- The front caster of a 2.2 kg robot vacuum swivels on this part, which also keeps the caster from falling out when the robot is lifted.
- Datum: the ceiling of the caster's socket, 34 mm above the floor.
- Above it, the chassis has a plain 4.2 mm bore, 10 mm long, with a 0.3 chamfer at its upper end. Once the circuit board is fitted, about 12 mm stays free above the bore.
- Below it, the caster's acetal dome has a 3.54 mm bore, 7.5 deep, whose mouth lies at the datum and has a 0.4 chamfer. The dome turns with this part.
- The part goes in from above, after the caster has been put in from below.
- Load: 8 N up from the floor, 10 mm off the swivel axis, and 11 N sideways at floor level.
- Dry rooms, but wet-wiped floors. 100,000 a year.

It goes in from above and has to hold the caster up, so it is a headed pin: one blow forms the head, and no metal is cut away. C10C steel suits cold heading, and nickel plating protects it from damp.

The lower 7 mm is 3.6 mm thick and knurled, 0.06 over the dome's bore, so it grips the acetal and turns with it. The running part is 4.0 mm, with 0.2 of play in the chassis bore.

The head is 7 mm across and 1.6 high, wide enough to cover the chamfered mouth. It is pressed down until 0.3 mm of end play is left, so the caster turns freely.

The thinnest section lies just under the bearing. There the load gives (11 × 34 + 8 × 10) N mm / 4.6 mm³ = 99 MPa, well within what this steel bears.

The model, in FreeCAD:

```python
"""Caster stem. z is the height above the floor, so the datum lies at z = 34."""

import FreeCAD as App
import Part
from FreeCAD import Vector

SOCKET_TOP = 34
STEM_TOP = 44
STEM_D, STEM_SEAT_D, STEM_SEAT_L, STEM_HEAD = 4, 3.6, 7, (7, 1.6)


def stem_profile():
    grip, run, (head, high) = STEM_SEAT_D / 2, STEM_D / 2, STEM_HEAD
    tip, neck = SOCKET_TOP - STEM_SEAT_L, STEM_TOP + 0.3
    return [(0, tip), (grip - 0.3, tip), (grip, tip + 0.5), (grip, SOCKET_TOP - 0.2), (run, SOCKET_TOP + 0.1), (run, neck - 0.2), (run + 0.2, neck), (head / 2, neck), (head / 2, neck + high - 0.4), (head / 2 - 0.4, neck + high), (0, neck + high)]


points = [Vector(x, 0, z) for x, z in stem_profile()]
profile = Part.Face(Part.makePolygon(points + points[:1]))
stem = profile.revolve(Vector(0, 0, 0), Vector(0, 0, 1), 360)

result = stem
Part.show(result)
```
